Please design the member that forms one side of the square upper ring of a cargo drone's frame.

Take its middle as the datum. Aluminium posts of 30 mm diameter stand at ±500 mm, where it meets the next side at a right angle. Braces of 20 mm diameter reach it from below at ±470 mm. At ±400 mm it carries the lugs of a rotor arm, with their pins 30 mm outside its axis. Each lug pushes inward with 577 N at peak thrust, and all four sides are loaded alike. On two of the four sides a 16 mm antenna mast stands on top, 300 mm from the middle.

The cargo box's wall is 30 mm inside the axis and must stay clear. The frame stands out in the rain. 240 a year.

Since all four sides are loaded alike, the corners can't turn, and the worst bending sits right at their welds: 577 N x 100 mm x 0.9 = 52 N m. Welded 6061 keeps only about 110 MPa there.

A round tube of 22 x 4 mm has a section modulus of 874 mm3 and sees 59 MPa. With a 2 mm wall it would be 90 MPa, too little margin for a vibrating frame. The 22 mm diameter leaves 19 mm to the cargo box.

The tube is sawn from stock and mitred at 45 degrees at both ends, 1,000 mm long on its axis, so that four equal pieces close the ring. The plain outside lets the lugs' fittings slide on before the corners are welded. A 3 mm hole in the middle of the underside lets air out while the tube is welded shut, and drains it later.

CAD program (OpenSCAD, mm):

```openscad
// Top ring tube.

$fn = 96;

HALF = 500;  // from the middle to each face of the frame
TOP_D = 22;
TOP_WALL = 4;
VENT_D = 3;  // lets the air out of a tube as it is welded shut, and drains it
VENT_L = 12;

module round_tube(d, wall, length) {
    linear_extrude(length, center = true)
        difference() {
            circle(d = d);
            circle(d = d - 2 * wall);
        }
}

// The plan between the two 45 degree mitres, wider and taller than the tube
module mitres() {
    linear_extrude(2 * TOP_D, center = true)
        polygon([
            [-HALF - TOP_D, -TOP_D],
            [HALF + TOP_D, -TOP_D],
            [HALF - TOP_D, TOP_D],
            [-HALF + TOP_D, TOP_D]
        ]);
}

module vent() {
    translate([0, 0, -TOP_D / 2])
        cylinder(d = VENT_D, h = VENT_L, center = true);
}

difference() {
    intersection() {
        rotate([90, 0, 90])
            round_tube(TOP_D, TOP_WALL, 2 * (HALF + TOP_D));
        mitres();
    }
    vent();
}
```
